Under each corner of a 520 kg machine, one piece must carry both a levelling foot and a swivel castor. Measured from the frame's outer corner, a leg and two rails, all 50 mm wide, meet there with their undersides level; the foot's M12 stud stands at 57, 57 and reaches 27 mm above those undersides, and the castor's 60 mm square top plate, with M6 holes 46 apart, is centred at 120, 120, and its wheel trails by 25. On an uneven floor two corners may carry everything, 2,550 N each; a floor panel starts 163 mm from the corner, and eight pieces are needed a year.

Foot and castor share one flat plate under the corner, laser-cut from 12 mm S235 and welded to the leg and both rails. It runs from 4 to 155 mm along each side. The 4 mm step leaves a groove for the weld under the tubes' rounded edges, and the far edge covers the castor's plate, which ends at 150.

The castor's wheel can stand 70 + 25 = 95 mm inside the rails. If one rail's edge carried it alone, the stress would be 2,550 × 95 / (105 × 12² / 6) = 96 N/mm². At 8 mm it would be 216, too near the yield point of 235 for a castor that hits a sill.

The thickness also gives the M12 stud nearly seven turns. At 57 mm the stud passes the rails' inner faces with 1 mm to spare. All five threads go right through and are cut after welding. The edges are tumbled.

The model, in CadQuery:

```python
"""Foot plate."""

import cadquery as cq

FOOT_PLATE, FOOT_PLATE_T, FOOT_IN, CASTOR_IN = 155, 12, 57, 120
CASTOR_HOLES = 46

plate = (
    cq.Workplane("XY", origin=(4, 4, 0))
    .box(FOOT_PLATE - 4, FOOT_PLATE - 4, FOOT_PLATE_T, centered=False)
    .edges("|Z")
    .fillet(3)
    .faces(">Z")
    .workplane(origin=(CASTOR_IN, CASTOR_IN, 0))
    .rarray(CASTOR_HOLES, CASTOR_HOLES, 2, 2)
    .hole(6)
    .faces(">Z")
    .workplane(origin=(FOOT_IN, FOOT_IN, 0))
    .hole(12)
)

result = plate
```
